Inside a robot joint, a cable comes out of a hollow shaft and plugs into a circuit board; a second one leaves the board for the next link. The joint turns ±360°, and neither twist nor pull may reach the plugs. This part holds both cables.

- Datum: joint axis at the board's top face; x toward the link, z up; mm.
- Three M3 threaded posts, 12 high, on Ø76 at 60°, 180° and 300°.
- Both cables are Ø6 and bend at radius 18. The middles of their bends, where they run at 45°, lie at x -3.8 and x 44.8, both at y 0, z -1.8.
- Each is fastened there by a cable tie 2.5 x 1, on the outside of the bend.
- Plugs on the board are up to 7 high.
- The board is Ø92 and 1.6 thick. The cables pass it through a Ø24 hole round the axis and a notch 9 wide, which runs along y 0 from x 37 to the rim.
- Room: radius 54.5, but 46.5 in line with each post, where the cover has pillars; 18.9 above the board.
- It is fitted after the cables are plugged in.
- 100 a year.

Both fixing points lie below the board's face, while the only supports are posts 12 mm above it. So the part is a flat bridge with two fingers that slope down at 45°, each along the outside of its cable's bend. Such fingers would need slides in a mould. At 100 a year it is printed in PA12 powder.

The bridge is 3.5 thick and its underside lies 12.5 above the board, which leaves 5.5 over the plugs. Its top at 16 stays under the cover. Bars 9 wide join the three posts to a ring of 36 over 22 round the shaft.

Each finger is 6 wide and 3 thick where the tie runs. This waist is 3.1 long for a 2.5 strap, between rims that stand 0.85 proud, so the tie cannot slide along the finger.

Ø7 feet stand on the posts. Wells of Ø6.3 sink the screw heads and leave a 1.5 floor, so short M3x5 screws do.

The model, in build123d:

```python
"""Large cable bridge."""

import math
from collections import namedtuple
from types import SimpleNamespace as Sizes
from build123d import *

LARGE_SOCKET = Sizes(name="Large", band_d=119, lip=113, bore=100, band=12, gap=0.8, screw=(4, 16), screw_z=5.6, count=8, dowel=16, dowel_z=6.5)
SMALL_SOCKET = Sizes(name="Small", band_d=78.6, lip=74, bore=65, band=10, gap=0.7, screw=(3, 10), screw_z=4.6, count=6, dowel=10, dowel_z=5.5)
LARGE = Sizes(
    name="Large", socket=LARGE_SOCKET, d=118, wall=4.5, mouth=111, ring=(37, 44), seam_angle=25,
    lug_r=51.5, lug_d=10, cap_screw=(3, 10), cap_round=8,
    seat=20, gear_d=110, gear_t=9, gear_pcd=102, gear_count=12, gear_screw=(4, 20), gear_body=90, gear_depth=27.5,
    out_d=76, out_pcd=57, out_screw=(4, 12), web=7, pocket=68,
    in_bore=29, in_shaft=35, in_d=42, in_end=33.5, in_pcd=35.5, in_screw=(3, 8), in_web=4,
    casing_t=4, casing_d=95, casing_rear=90, wall_at=79, brake_at=88,
    motor_d=85, stack=13, stack_at=58, winding=5.5, rim=2.2, gap_d=63, rotor_bore=51,
    hub_d=56, bearing=(50, 65, 7), spacer_d=54, wave=(58, 0.5), flats=48, shaft_end=112.5,
    brake=(88, 18), brake_ear=3, standoff_pcd=76, standoff=30, lead_r=37, lead_d=5, lead_way=50, plug_r=33, wire=2,
    tube=(26, 2), tail_bearing=(30, 42, 7), tail_at=104.1, collar=33.5, tube_screw=(4, 6), tube_screw_angle=135,
    hub_wall=4, motor_ring=(40, 50), output_ring=37, board_d=92, board_hole=24, board_notch=37, cable=6,
    bridge_lift=12, bridge_t=3.5, bridge_eye=(22, 36),
    rated=67, peak=157,
)
SMALL = Sizes(
    name="Small", socket=SMALL_SOCKET, d=78, wall=3.5, mouth=71, ring=(30, 36.5), seam_angle=22,
    lug_r=32.7, lug_d=8, cap_screw=(2.5, 8), cap_round=7,
    seat=18, gear_d=70, gear_t=7, gear_pcd=64, gear_count=8, gear_screw=(3, 16), gear_body=54, gear_depth=26,
    out_d=45, out_pcd=34, out_screw=(3, 8), web=4.5, pocket=42,
    in_bore=14, in_shaft=18, in_d=27, in_end=32.5, in_pcd=18, in_screw=(2, 6), in_web=3,
    casing_t=3, casing_d=58, casing_rear=55, wall_at=73.5, brake_at=82,
    motor_d=50, stack=14, stack_at=53.5, winding=4, rim=1.6, gap_d=35, rotor_bore=26,
    hub_d=31, bearing=(25, 37, 7), spacer_d=28, wave=(31, 0.4), flats=24, shaft_end=97.5,
    brake=(54, 10), brake_ear=2, standoff_pcd=44, standoff=20, lead_r=21.7, lead_d=4, lead_way=32.5, plug_r=21.7, wire=1.4,
    tube=(13, 1.5), tail_bearing=(15.875, 22.225, 4), tail_at=78, collar=17.6, tube_screw=(3, 4), tube_screw_angle=112.5,  # the bearing is 5/8 x 7/8 inch
    hub_wall=5, motor_ring=(22, 28), output_ring=20, board_d=68, board_hole=13, board_notch=26, cable=3.5,
    bridge_lift=5, bridge_t=2.5, bridge_eye=(9.5, 16.5),
    rated=7.8, peak=28,
)
BRIDGE_BAR = 9
BRIDGE_FOOT = 7
BRIDGE_WELL = 6.3
BRIDGE_FLOOR = 1.5
BRIDGE_CLEAR = 0.5
TIE_ANGLE, TIE_PLAY, FINGER_NOSE, BUS_OFF = 45, 0.3, 1.2, 1.5  # BUS_OFF: the cable leaves the hollow shaft so far off its axis
LARGE_TIE = Sizes(name="Large cable tie", cable=LARGE.cable, seat=3, strap=(2.5, 1), head=(4.5, 3.6))
SMALL_TIE = Sizes(name="Small cable tie", cable=SMALL.cable, seat=2.5, strap=(1.8, 0.8), head=(3.4, 2.4))
LUG_ANGLES = (60, 180, 300)
WRIST_FEED_ANGLE = 120
PITCH = {1.6: 0.35, 2: 0.4, 2.5: 0.45, 3: 0.5, 4: 0.7, 5: 0.8, 6: 1, 8: 1.25, 10: 1.5, 12: 1.75, 16: 1.5}
CORE = {1.6: 1.25, 2: 1.6, 2.5: 2.05, 3: 2.5, 4: 3.3, 5: 4.2, 6: 5, 8: 6.8, 16: 14.5}
CLEAR = {1.6: 1.8, 2: 2.2, 2.5: 2.9, 3: 3.4, 4: 4.5, 5: 5.5, 6: 6.6, 8: 9, 12: 13}
DOWN = (Align.CENTER, Align.CENTER, Align.MAX)
Holes = namedtuple("Holes", "places d depth kind sink blind", defaults=("drill", 0, False))


def facing(at, way):
    return Location(Plane(at, z_dir=way))


def spots(points, z, way=1):
    return [facing((x, y, z), (0, 0, way)) for x, y in points]


def polar(r, angle):
    return r * math.cos(math.radians(angle)), r * math.sin(math.radians(angle))


def pilot_depth(holes):
    """How deep the drill's full diameter goes: in a blind hole, past the tap or the reamer."""
    return holes.depth + holes.blind * {"tap": 2 * PITCH.get(holes.d, 0), "ream": 0.8}.get(holes.kind, 0)


def drill(*sets):
    """Cuts sets of holes out of the part that is being built."""
    for holes in sets:
        with Locations(*holes.places):
            Cylinder(holes.d / 2, holes.depth, align=DOWN, mode=Mode.SUBTRACT)
            if holes.blind and holes.kind in ("tap", "ream"):
                pilot = CORE[holes.d] if holes.kind == "tap" else holes.d - 0.2
                Cylinder(pilot / 2, pilot_depth(holes), align=DOWN, mode=Mode.SUBTRACT)
                if holes.kind == "ream":
                    with Locations((0, 0, -pilot_depth(holes))):  # the drill's point
                        Cone(0, pilot / 2, 0.3 * pilot, align=DOWN, mode=Mode.SUBTRACT)
            if holes.sink:
                Cone(holes.d / 2, holes.sink / 2, (holes.sink - holes.d) / 2, align=DOWN, mode=Mode.SUBTRACT)


def block(x, y, z, mode=Mode.ADD):
    """A box between three pairs of limits, in the part that is being built."""
    with Locations((sum(x) / 2, sum(y) / 2, sum(z) / 2)):
        Box(x[1] - x[0], y[1] - y[0], z[1] - z[0], mode=mode)


BUS_SOCKET = (12, 9, 7)
WRIST_SOCKET = (8, 9, 5)


def standoff_points(j):
    return [polar(j.standoff_pcd / 2, a) for a in LUG_ANGLES]


def bus_socket(j):
    return ("Bus socket", BUS_SOCKET) if j is LARGE else ("Wrist bus socket", WRIST_SOCKET)


def branch_way(j):
    return (j.casing_rear / 2 + j.d / 2 - j.wall) / 2 + 0.3


def bridge_ties(j, wrists):
    """Each tie and its place, from the board's top: on the bend out of the shaft, and on the bend down to the branch. wrists: the shaft carries the wrists' feed."""
    bend, socket = 3 * j.cable, bus_socket(j)[1]

    def on_bend(plug, size):
        return Pos(plug, 0, size[2] / 2 - bend) * Rot(0, TIE_ANGLE - 90, 0) * Pos(bend, 0, 0)

    tie = LARGE_TIE if j is LARGE else SMALL_TIE
    shaft = (SMALL_TIE, Rot(0, 0, WRIST_FEED_ANGLE - 180) * on_bend(BUS_OFF - bend, WRIST_SOCKET)) if wrists else (tie, on_bend(BUS_OFF - bend, socket))
    return [shaft, (tie, on_bend(branch_way(j) - bend, socket))]


def bridge_finger(tie, length):
    """In the tie's frame. A waist keeps the tie from sliding off."""
    (width, t), r = tie.strap, tie.cable / 2
    waist, rim = width / 2 + TIE_PLAY, t - TIE_PLAY / 2
    with BuildPart() as finger:
        block((r, r + tie.seat), (-r, r), (-waist, waist))
        for ends in ((-waist - FINGER_NOSE, -waist), (waist, length)):
            block((r, r + tie.seat + rim), (-r - rim, r + rim), ends)
    return finger.part


j = LARGE
wrists = False

under, ties, feet = j.bridge_lift + BRIDGE_CLEAR, bridge_ties(j, wrists), standoff_points(j)
top, (bore, eye), end = under + j.bridge_t, j.bridge_eye, j.board_notch + 2
with BuildPart() as bridge:
    with BuildSketch(Plane.XY.offset(under)):
        with Locations((feet[0][0], 0)):
            SlotCenterToCenter(2 * feet[0][1], BRIDGE_BAR, rotation=90)
        with Locations(feet[1]):
            Circle(BRIDGE_BAR / 2)
            Rectangle(end - feet[1][0], BRIDGE_BAR, align=(Align.MIN, Align.CENTER))
        Circle(eye / 2)
        Circle(bore / 2, mode=Mode.SUBTRACT)
    extrude(amount=j.bridge_t)
    for tie, at in ties:
        add(at * bridge_finger(tie, 2 * top))
    split(bisect_by=Plane.XY.offset(top), keep=Keep.BOTTOM)
    with Locations(*spots(feet, under)):
        Cylinder(BRIDGE_FOOT / 2, BRIDGE_CLEAR, align=DOWN)
    drill(Holes(spots(feet, top), BRIDGE_WELL, top - j.bridge_lift - BRIDGE_FLOOR), Holes(spots(feet, top), CLEAR[3] + 0.2, top))

result = bridge.part
```
